A chuck key forgotten in its socket is thrown when the spindle starts, so this part must push the key out as soon as the hand lets go. The key weighs about 90 g. From its 14 mm shoulder towards the tip, it has a seat 12.8 mm across and 2.2 long, then a 12 mm neck, then a square that ends 24 mm from the shoulder.

The square enters its socket by 7 mm. Round the socket's mouth, a flat face from 12.5 to 17.5 mm across is free to push against. The part must stay on the key through years of workshop use, without tools to fit it. Yearly need: 1,000.

The push must outlast the square's exit, so the spring is longer than the key's end: 28.3 mm free against 24. It is coiled from 0.8 mm spring steel wire at 13.2 mm mean diameter, which lands on the flat face round the socket.

Four open turns give 79,000 × 0.8⁴ / (8 × 13.2³ × 4) = 0.44 N/mm. Fully inserted, the spring is squeezed to 17 mm and pushes with 5 N. When the tip reaches the mouth it still gives 1.9 N, twice the key's 0.9 N weight, so the key falls out even from an upright socket. Stress at 5 N is about 330 MPa, low for spring wire.

Two close turns at one end are 12.4 mm inside. Sprung over the 12.8 mm seat, they grip without a fastener. The open turns clear the 12 mm neck by 0.2 mm all round, and one close turn makes a flat end to press with.

The model, in CadQuery:

```python
"""Key spring. Its close coils grip the shank's seat; the open ones slide on the neck and push the key out of the chuck."""

import math
import cadquery as cq


def sin(angle):
    return math.sin(math.radians(angle))


def cos(angle):
    return math.cos(math.radians(angle))


def polar(radius, angle):
    return radius * cos(angle), radius * sin(angle)


spring_wire, spring_radius = 0.8, 6.6
spring_coils = ((2, 0.9), (4, 6.2), (1, 0.9))  # turns, pitch

points, z = [(spring_radius, 0, 0)], 0
for turns, pitch in spring_coils:
    for k in range(1, 24 * turns + 1):
        z += pitch / 24
        points.append((*polar(spring_radius, 15 * k), z))
path = cq.Workplane("XY").spline(points)

spring = (
    cq.Workplane(cq.Plane(origin=points[0], normal=path.val().tangentAt(0)))
    .circle(spring_wire / 2)
    .sweep(path)
)

result = spring
```
